The free end of a ball screw turns inside a hollow push rod, which slides over it. Without support its thread could rub on the rod's bore.

What the support has to work with:
- Screw tip: a steel journal 5.96 mm across, with 7.7 mm of length between a shoulder and a retaining clip.
- Rod: stainless, bore 11 mm, moving lengthwise by 100 mm at 100 mm/s.
- Screw thread: 10 mm outside, so it has 0.5 mm of air all round.
- Speed: up to 3,000 rpm.
- Load: only the side force of a screw that runs slightly out of true.
- Grease from the screw is present; 0 to 50 °C.
- Yearly need: 600.

It slides on steel in two ways at once, turning and lengthwise, under hardly any load. Acetal suits that, and will not score the rod. I turn, ream and part it from rod.

The bore is 6.0 on the 5.96 journal, and the outside is 10.7 in the 11 mm bore. The tip can then stray 0.15 + 0.02 = 0.17 mm, while the thread has 0.5, so the plastic touches first. The loose outside also leaves room for warmth: 30 K adds about 0.035 mm to its diameter.

At 7.5 long it has 0.2 mm of end play between shoulder and clip. It is free to turn on the journal or in the rod, whichever drags less; it rubs at up to 0.94 m/s on the journal or 1.7 m/s in the rod. The outer edges are chamfered by 0.3 to enter the rod.

CAD program (build123d, mm):

```python
"""Tip bush."""

from build123d import *

EDGE = 0.3  # broken edges
TIP_D = 6
TIP_BUSH_D, TIP_BUSH_L = 10.7, 7.5


def half_section(*points):
    """The half section of a round piece, from its corners (x, diameter)."""
    return Face(Wire.make_polygon([(x, d / 2, 0) for x, d in points]))


def sleeve_section(length, outer, inner, edge):
    """The half section of a parted-off ring, chamfered outside."""
    return half_section((0, inner), (0, outer - 2 * edge), (edge, outer), (length - edge, outer), (length, outer - 2 * edge), (length, inner))


with BuildPart() as bush:
    revolve(sleeve_section(TIP_BUSH_L, TIP_BUSH_D, TIP_D, EDGE), Axis.X)

result = bush.part
```
